A turntable carrying a light arm slides on this piece. Underneath is a fixed disc, 37 mm across and 2.5 mm thick, on the base. It is cut with the same openings for the turntable's tabs and screw tips as this piece.

All positions are from the turning axis, angles from +x:

- An M3 axle screw passes through the centre. Its nut, 5.5 mm across flats, sits flush in the disc below and pulls up against you with about 5 N when the arm reaches out.
- Four screw heads stand 0.8 mm proud of the disc below. They are 4.5 mm across, at 13 mm radius and 64, 98, 244 and 278 degrees. The turntable must never touch them.
- Two tabs hang 3 mm below the turntable and must clear the base. They are 5 mm wide, at radii 8.5 to 11.3 mm. Two 2.3 mm screw tips hang at 14.5 mm radius. All lie on the 0 to 180 degree line.
- The swing must stop at -48 and +30 degrees.

Keep it thin, since the axle screw is short. Yearly need: 20,000.

Thickness is the main choice. The screw heads need more than 0.8 mm. The tabs reach 3 mm down into 2.5 mm of lower disc plus this one. Plywood 1.5 mm thick leaves the heads 0.7 mm below the sliding face and the tabs 1 mm above the base, and uses little of the axle's length.

The disc is laser-cut, 37 mm across like the one it is glued to. Four 4.7 mm holes drop over the screw heads, which therefore locate it while the glue sets.

The centre hole is 3.2 mm, so the nut bears on a ring of wood around it: 5 N on about 18 mm² is 0.3 MPa.

Two windows from 8 to 16.3 mm radius let the tabs and screw tips swing. They are centred on -9 and 171 degrees, and their ends meet the tabs' sides flat at both limits. The upper face is waxed, since wood slides on wood there.

The part in CadQuery (millimetres):

```python
"""Thrust disc. Glued on the spacer disc, whose screws' heads locate it. The axle's nut bears on its underside"""

from math import asin, cos, degrees, radians, sin
import cadquery as cq

SWING_RANGE = (-48, 30)     # from stop to stop, in degrees
THIN_PLY = 1.5      # the thrust disc only
PLAY = 0.2          # how much wider the holes are than the screw heads they drop over
PIVOT_D = 3.2       # clears the 3 mm axle screw
LARGE = 3
SMALL = 2.3
SPACER_D = 37       # of the spacer disc, and of the thrust disc on whose waxed face the turntable slides
SPACER_PCD, SPACER_PAIR = 26, 34        # two pairs of screws, and the angle within a pair
WINDOW_R = (8, 16.3)        # two windows through both discs take the column's stop tabs and the lock screws' tips
STOP_W = 5
WAFER = {SMALL: (4.5, 0.8), LARGE: (6, 1)}      # thin screw heads: across, high; the small ones lie below the sliding face


def polar(length, angle):
    return length * cos(radians(angle)), length * sin(radians(angle))


SWING_MIDDLE, SWING_HALF = sum(SWING_RANGE) / 2, (SWING_RANGE[1] - SWING_RANGE[0]) / 2
SPACER_SCREWS = [polar(SPACER_PCD / 2, SWING_MIDDLE + spoke + side * SPACER_PAIR / 2) for spoke in (90, 270) for side in (-1, 1)]


def stop_window():
    """At each end of the swing a column plate's tab lies flat on an end of this window"""
    (inner, inner_half), (outer, outer_half) = [(r, SWING_HALF + degrees(asin(STOP_W / 2 / r))) for r in WINDOW_R]
    return (
        cq.Workplane("XY")
        .moveTo(*polar(inner, -inner_half))
        .lineTo(*polar(outer, -outer_half))
        .threePointArc((outer, 0), polar(outer, outer_half))
        .lineTo(*polar(inner, inner_half))
        .threePointArc((inner, 0), polar(inner, -inner_half))
        .close()
        .extrude(THIN_PLY)
    )


window = stop_window()
disc = (
    cq.Workplane("XY")
    .circle(SPACER_D / 2)
    .circle(PIVOT_D / 2)
    .extrude(THIN_PLY)
    .faces(">Z")
    .workplane(origin=(0, 0, THIN_PLY))
    .pushPoints(SPACER_SCREWS)
    .hole(WAFER[SMALL][0] + PLAY)
)
for angle in (SWING_MIDDLE, SWING_MIDDLE + 180):
    disc = disc.cut(window.rotate((0, 0, 0), (0, 0, 1), angle))

result = disc
```
